Under the floor of a drone's body run the main harness and the tails of a battery connector. Design the cover that closes them in and carries four USB-C sockets. Datum: mid-plane, the floor's underside, and the line of the two front screws; y runs aft.

- Screws 2.9 at (±24, 0) and (0, 205), into 7 mm bosses that end 15.8 mm below the floor.
- A frame skirt, 2.3 mm thick, closes the front at y −6.4, save for a notch across x ±16.5, open below, where the harness comes in from the sealed nose. The chin cover's foam rim presses on the skirt's lower edge, which lies 17.8 mm below the floor at its rear and falls 15° toward the nose.
- Connector at y 14: its fixings reach x ±28.5. A rubber dam seals the harness at y 28, and leads there reach x ±15.
- Payload bosses, 12 mm across, at x ±42, y 11 and 177.
- Leg sockets lie against the floor from x ±20 outward, y 28 to 86.
- Behind the floor the harness rises into the tail through an opening at y 234 to 251, x ±15.
- Sockets at y 85, 113, 141, 169, each with M2.5 ears at (+9, +6.5) and (−9, −6.5). Plug hoods measure 12.35 × 6.5. Each rubber cap is tethered 12 mm beside its socket.

Stay within 22 mm of the floor. Ahead of the dam it must be rain-tight; behind it, water may drain. 10,000 a year.

Two widths follow from the neighbours. Round the connector the cover is 65 mm wide, which leaves 30.3 mm inside on each side for fixings that reach 28.5, and 3.5 mm to the payload bosses. Aft of that it narrows to 38 mm, enough for the harness and about 1 mm clear of the leg sockets. It ends at y 257, past the opening into the tail.

It is an open channel in PC-ABS, 2.2 mm thick. The sides have 2° of draft, so it leaves a plain two-part mould, and the long lower edges are rounded by 1.5 mm. Its floor rests on the three screw bosses. The rim then stops 0.7 mm short of the aircraft's floor, which is the room for a squeezed foam tape. The front edge keeps the same gap to the skirt.

Across the skirt's notch, though, the front edge's foam has nothing to press on: a plain edge would leave a slit 33 mm wide and about 0.7 mm high, which lets rain in ahead of the dam. So the floor runs on into the notch as a tongue, 32 mm wide and 3 mm long. Its underside is flush with the skirt's sloping lower edge; the chin cover's foam closes on both, and bridges the 0.5 mm left on each side. The front edge's own tape ends against the tongue's sides. The tongue is only 1.2 mm thick, and rounded at its upper edge, because the harness dips toward the nose just above it. As the chin cover's rim lies under the tongue, this cover goes on before the chin cover and comes off after it.

Each socket opening is 7.5 × 13.5 mm, so the largest plug hood passes with about 1 mm to spare. Beside it are two screw holes and a 2.2 mm hole for the cap's tether. A 3.2 mm hole near the rear end drains the part behind the dam.

CAD program (build123d, mm):

```python
"""Keel cover. Closes the well round the connector and the harness channel, and carries the four payload ports.

z points up from the floor's upper face, so the brief's datum is at z = -3; the line of the front screws is at y = -133.
"""

import math
from build123d import *

WALL = 2.2  # moulded covers
FAR = 500  # beyond every piece
SEAL_GAP = 0.7
BAY_DRAFT = 0.6
FLOOR = 3
BULKHEAD_Y = -142
SKIRT_Z = -21
SKIRT_BACK = BULKHEAD_Y + 2.6
BAY_PITCH, SKIRT_LOW = 15, -FLOOR - 17.8  # the skirt's lower edge: its fall toward the nose, and its height at the rear
TONGUE_W, TONGUE_T = 32, 1.2  # in the skirt's notch, under the harness
KEEL_W, KEEL_END, KEEL_SCREWS, PORTS_Y = 19, 124, [(24, -133), (-24, -133), (0, 72)], (-48, -20, 8, 36)
WELL_W = 32.5
WELL_END = -110
PORT_SIZE, PORT_TAIL = (7.5, 13.5), (12, 0)  # takes the largest hood of a USB-C plug, 12.35 x 6.5
PORT_SCREWS = [(9, 6.5), (-9, -6.5)]
KEEL_TOP = -FLOOR - SEAL_GAP


def tan(degrees):
    return math.tan(math.radians(degrees))


def whole(half):
    """An outline from its half at +x, which runs from front to back."""
    return [*half, *((-p[0], *p[1:]) for p in reversed(half))]


def corners(points):
    """Each corner with its radius and the ways into and out of it."""
    spots = [Vector(p[0], p[1]) for p in points]
    return [(b, p[2] if len(p) > 2 else 0, (b - a).normalized(), (c - b).normalized())
            for a, b, c, p in zip(spots[-1:] + spots[:-1], spots, spots[1:] + spots[:1], points)]


def inset(points, by):
    out = []
    for at, r, a, b in corners(points):
        to = at + Vector(-a.Y - b.Y, a.X + b.X) * (by / (1 + a.dot(b)))
        out.append((to.X, to.Y, r and max(r - by * math.copysign(1, a.cross(b).Z), 0.3)))
    return out


def ring(points, z=0):
    edges, ends, up = [], [], Vector(0, 0, z)
    for at, r, a, b in corners(points):
        half = math.acos(max(-1, min(1, a.dot(b)))) / 2
        ends.append((up + at - a * (r * math.tan(half)), r and up + at + (b - a).normalized() * (r / math.cos(half) - r), up + at + b * (r * math.tan(half))))
    for (start, middle, end), following in zip(ends, ends[1:] + ends[:1]):
        if middle:
            edges.append(Edge.make_three_point_arc(start, middle, end))
        edges.append(Edge.make_line(end, following[0]))
    return Wire(edges)


def plan(points, z=0):
    return Face(ring(points, z))


def stack(*levels):
    """A solid ruled through (outline, z) levels."""
    return Solid.make_loft([ring(points, z) for points, z in levels], ruled=True)


def prism(points, z0, z1, draft=0):
    """The outline at z0, narrowing by the draft toward z1."""
    if not draft:
        return Solid.extrude(plan(points, z0), (0, 0, z1 - z0))
    return stack((points, z0), (inset(points, abs(z1 - z0) * tan(draft)), z1))


CUT = Mode.SUBTRACT


def keel_plan(back=0):
    """It is open toward the nose."""
    return whole([(WELL_W, SKIRT_BACK - back), (WELL_W, WELL_END, 3), (KEEL_W, WELL_END, 0.5), (KEEL_W, KEEL_END)])


def keel_body(wall=0):
    return prism(inset(keel_plan(3 * wall), wall), KEEL_TOP, SKIRT_Z + wall, 2) - before_keel(-3 * wall)


def before_keel(gap=0):
    """All that lies before the keel's front, which leans with the frame's skirt."""
    return Plane.YZ * prism([(-FAR / 2, -40), *((SKIRT_BACK + SEAL_GAP + gap + (z + FLOOR) * tan(BAY_DRAFT), z) for z in (-40, 0)), (-FAR / 2, 0)], -FAR / 2, FAR / 2)


def tongue():
    """Carries the skirt's lower edge on across its notch, for the chin cover's foam to close on."""
    tip, root = BULKHEAD_Y + 0.2, SKIRT_BACK + 1.4  # the root lies within the floor
    low, high = (SKIRT_LOW + (y - SKIRT_BACK) * tan(BAY_PITCH) for y in (tip, root))
    return Plane.YZ * prism([(tip, low), (root, high), (root, high + TONGUE_T), (tip, low + TONGUE_T, 0.6)], -TONGUE_W / 2, TONGUE_W / 2)


with BuildPart() as keel:
    add(keel_body())
    fillet(keel.edges().group_by(Axis.Z)[0].filter_by(lambda e: e.length > 100), 1.5)
    add(keel_body(WALL), mode=CUT)
    add(tongue())
    with BuildSketch(Plane.XY.offset(SKIRT_Z)):
        with Locations(*KEEL_SCREWS, (0, KEEL_END - 5)):  # the last one drains it
            Circle(3.2 / 2)
        with Locations(*((0, y) for y in PORTS_Y)):
            RectangleRounded(*PORT_SIZE, 1)
        with Locations(*((PORT_TAIL[0], y + PORT_TAIL[1]) for y in PORTS_Y)):
            Circle(1.1)
        with Locations(*((0, y) for y in PORTS_Y)), Locations(*PORT_SCREWS):
            Circle(2.8 / 2)
    extrude(amount=WALL, mode=CUT)

result = keel.part
```
